A hood covers the rear half of our film sealer's jaws. We need its side wall on the inlet side, where the jaws' drive chain comes in.

y is measured from the machine's centre line to the rear, z from the base's top, on which the hood stands.

- The hood's bent steel skin, 2 mm thick, ends against this wall. Its outside lies at y = 320 and z = 395, with a 38 mm corner radius, and it stops at y = 245.
- The lid's lower edge slopes from y = 122, z = 344 to y = 245, z = 389.
- A post behind the wall has M5 threads at y = 153, z = 202 and 318. The same screws hold a clear guard outside.
- At all settings the chain stays within y = 207 to 224 and below z = 175.
- Outside the hood a fixed sheet duct covers the chain. It reaches from y = 183 to 299 and up to z = 201, and ends 1 mm before this wall.

The hood is pulled straight to the rear with the chain in place. Dry food room; painted white. 300 a year.

The wall must close the hood's end and still come off past a chain that stays where it is. A closed hole round the chain would trap the hood. So the opening is cut away to the front and the bottom, and the wall draws back from the chain without touching it.

The opening ends at y = 232, 8 mm behind the chain's pins, and at z = 188, 13 mm above its highest run. Behind it an 88 mm wide leg goes down to the base and keeps the rear closed.

This wall can't close the front by itself. The post covers the opening only up to y = 170, and the duct only from y = 183. The 13 mm between them would stay open from the base up to z = 188, with the chain 24 mm away; a slot over 12 mm wide needs 120 mm (ISO 13857). This wall can't fill it, since it would strike the chain on its way back. So I've asked the duct's designer for a 2 mm steel strip, 18 mm wide and 201 mm high, welded to the duct's front side and flush with its end. It reaches to y = 165, so it overlaps the post by 5 mm and leaves a gap of only 3 mm in front of it. Like the duct, it stays 1 mm clear of this wall when the hood is pulled off. The machine mustn't run without this strip. The model below shows only this wall.

The outer edge follows the skin, with the same 38 mm corner, so the weld runs along one line. The upper front edge follows the lid's slope. Two 5.5 mm holes meet the post's threads.

I use 2 mm DC01, as thick as the skin, which welds to it without much distortion and takes the same paint. The wall is flat, so laser cutting is all it needs before welding.

The part in build123d (millimetres):

```python
"""Hood chain cheek.

x = 0 is the middle of the sheet, y = 0 the machine's centre line and z = 0 the floor; the base's top lies at z = 660.
"""

import math
from build123d import *

BASE_TOP = 660
BEAM_HALF = 155
TABLE = 820
HEAD_HALF = 320
HEAD_TOP = 1055
HEAD_THROAT = 122
JAW_Z = 780
CLEAR = {3: 3.4, 4: 4.5, 5: 5.5, 6: 6.6, 8: 9, 10: 11}  # ISO 273 medium
CUT = Mode.SUBTRACT
RIGHT = (1, 0, 0)
REAR = (0, 1, 0)
UP = (0, 0, 1)
ALONG = {"X": RIGHT, "Y": REAR, "Z": UP}
CENTRE = [(0, 0)]


def point(axis, at, place):
    u, v = place
    return {"X": (at, u, v), "Y": (u, at, v), "Z": (u, v, at)}[axis]


def across(axis, at):
    return {"X": Plane.YZ.offset(at), "Y": Plane.XZ.offset(-at), "Z": Plane.XY.offset(at)}[axis]


def grid(us, vs):
    return [(u, v) for u in us for v in vs]


def oblong(u0, u1, v0, v1, radius=0):
    return [(u0, v0, radius), (u1, v0, radius), (u1, v1, radius), (u0, v1, radius)]


def outline(corners):
    """A sketch through corners (u, v) or (u, v, radius)."""
    spots, stops = [Vector(c[0], c[1]) for c in corners], []
    for k, (here, corner) in enumerate(zip(spots, corners)):
        radius = corner[2] if len(corner) > 2 else 0
        back, on_ = (spots[k - 1] - here).normalized(), (spots[(k + 1) % len(spots)] - here).normalized()
        half = math.radians(back.get_angle(on_)) / 2
        stops.append((here + back * radius / math.tan(half), here + (back + on_).normalized() * (radius / math.sin(half) - radius), here + on_ * radius / math.tan(half)) if radius else (here,))
    with BuildSketch(mode=Mode.PRIVATE) as sketch:
        with BuildLine():
            for before, stop in zip(stops[-1:] + stops, stops):
                if (stop[0] - before[-1]).length > 1e-6:
                    Line(before[-1], stop[0])
                if len(stop) > 1:
                    ThreePointArc(*stop)
        make_face()
    return sketch.sketch


def prism(axis, start, end, corners, mode=Mode.ADD):
    """Extrudes an outline, or a sketch, along an axis."""
    start, end = sorted((start, end))
    extrude(across(axis, start) * (outline(corners) if isinstance(corners, list) else corners), end - start, ALONG[axis], mode=mode)


def boss(axis, start, end, diameter, places=CENTRE, mode=Mode.ADD):
    with Locations(*[on(point(axis, (start + end) / 2, p), ALONG[axis]) for p in places]):
        Cylinder(diameter / 2, abs(end - start), mode=mode)


def drill(axis, start, end, diameter, places=CENTRE):
    boss(axis, start, end, diameter, places, CUT)


def on(at, z=UP, x=None):
    """The place of a piece whose own z, and x, point these ways."""
    return Location(Plane(at, x or (RIGHT if abs(Vector(z).Z) > 0.99 else UP if abs(Vector(z).Z) < 1e-9 else REAR), z))


SKIN = 2
JAW_CHAIN_WINDOW = (200, 232, JAW_Z - 75, JAW_Z + 75)
CHEEK_SCREWS_Z, CHEEK_SCREW_Y, LID_HALF, LID_SKIRT_Z = (862, 978), 153, 245, 1004
HOOD_RADIUS = 38


def make_hood_cheek():
    with BuildPart() as cheek:
        prism("X", -SKIN / 2, SKIN / 2, [(BEAM_HALF + 0.5, BASE_TOP), (HEAD_HALF, BASE_TOP), (HEAD_HALF, HEAD_TOP, HOOD_RADIUS), (LID_HALF, HEAD_TOP), (LID_HALF, HEAD_TOP - 6), (HEAD_THROAT, LID_SKIRT_Z), (HEAD_THROAT, TABLE + 0.5), (BEAM_HALF + 0.5, TABLE + 0.5)])
        drill("X", -SKIN, SKIN, CLEAR[5], grid((CHEEK_SCREW_Y,), CHEEK_SCREWS_Z))
    return cheek.part


with BuildPart() as cheek:
    add(make_hood_cheek())
    prism("X", -SKIN, SKIN, oblong(0, JAW_CHAIN_WINDOW[1], 0, JAW_Z + 68, 6), CUT)

result = cheek.part
```
